This panel closes the top of a glue dispenser's case over 220 V parts, must be earthed through the chassis and may come off only with a tool; 4,000 a year, indoors, under hand pressure. From the centre line, the front panel's face and the upper face of the fixed top strip: the strip ends 23 mm back; a ledge 1 mm down supports the panel from there to 27 mm; the end plates stand 224 mm apart, with guide slots 1.5 mm deep, from 0.5 mm above to 1.5 mm below, open at the rear; the rear panel's outer face is 145 mm back, its top edge 2 mm down, with earthed M3 nuts 75 mm either side and 7.5 mm down. Fittings there rise to 12.4 mm below the datum, and a 106 × 50 mm label goes on top, centred 56 mm right and 49 mm back.

Earthing calls for metal, and the ledge sits 1 mm below the strip's upper face, so 1 mm sheet finishes flush. The cover is laser-cut from DC01 steel, folded once and powder coated.

At 223.5 mm wide it has 0.25 mm of play at each end plate. Its side edges lie 1.25 mm inside the guide slots, which hold them down without screws and hide the cut edges. The front edge stops 0.3 mm short of the strip. The top is flat for the label and unpierced over the mains parts.

The rear edge folds down outside the rear panel. That panel stops 1 mm below the cover's underside, which leaves room for the 1 mm inner bend radius. The flange ends 12 mm below the top, 0.4 mm above the highest fitting. Two 3.4 mm holes take M3 screws, so removal needs a screwdriver. Toothed washers under their heads cut through the paint and earth the cover.

CAD program (build123d, mm):

```python
"""Cover, placed as in the case: y = 0 is the front panel's face, z = 0 the bench under the feet, 58 mm below the top strip's upper face."""

from build123d import *

SHEET, BEND_R = 1, 1
CASE_W, CASE_D, CASE_H, FOOT_H = 224, 146, 52, 6
TOP = FOOT_H + CASE_H
REAR = CASE_D - SHEET
STRIP, SEAM = 23, 0.3
COVER_LIP, COVER_SCREWS = 12, [(-75, 50.5), (75, 50.5)]
END_PLAY = 0.5
M3_CLEAR = 3.4
CUT = Mode.SUBTRACT


def rod(d, z0, z1, mode=Mode.ADD):
    with Locations((0, 0, (z0 + z1) / 2)):
        Cylinder(d / 2, abs(z1 - z0), mode=mode)


def folded(width, *corners, sheet=SHEET, radius=BEND_R):
    """A strip across X, bent along the (y, z) corners of its middle plane."""
    with BuildSketch(Plane.YZ) as sketch:
        with BuildLine():
            FilletPolyline(*corners, radius=radius + sheet / 2)
        trace(line_width=sheet)
    extrude(sketch.sketch, width / 2, both=True)


def rear(at, out=0):
    return Pos(at[0], REAR + out, at[1]) * Rot(Z=180) * Rot(X=90)


half = SHEET / 2
with BuildPart() as cover:
    folded(CASE_W - END_PLAY, (STRIP + SEAM, TOP - half), (REAR + half, TOP - half), (REAR + half, TOP - COVER_LIP))
    with Locations([rear(at) for at in COVER_SCREWS]):
        rod(M3_CLEAR, 0, SHEET, CUT)

result = cover.part
```
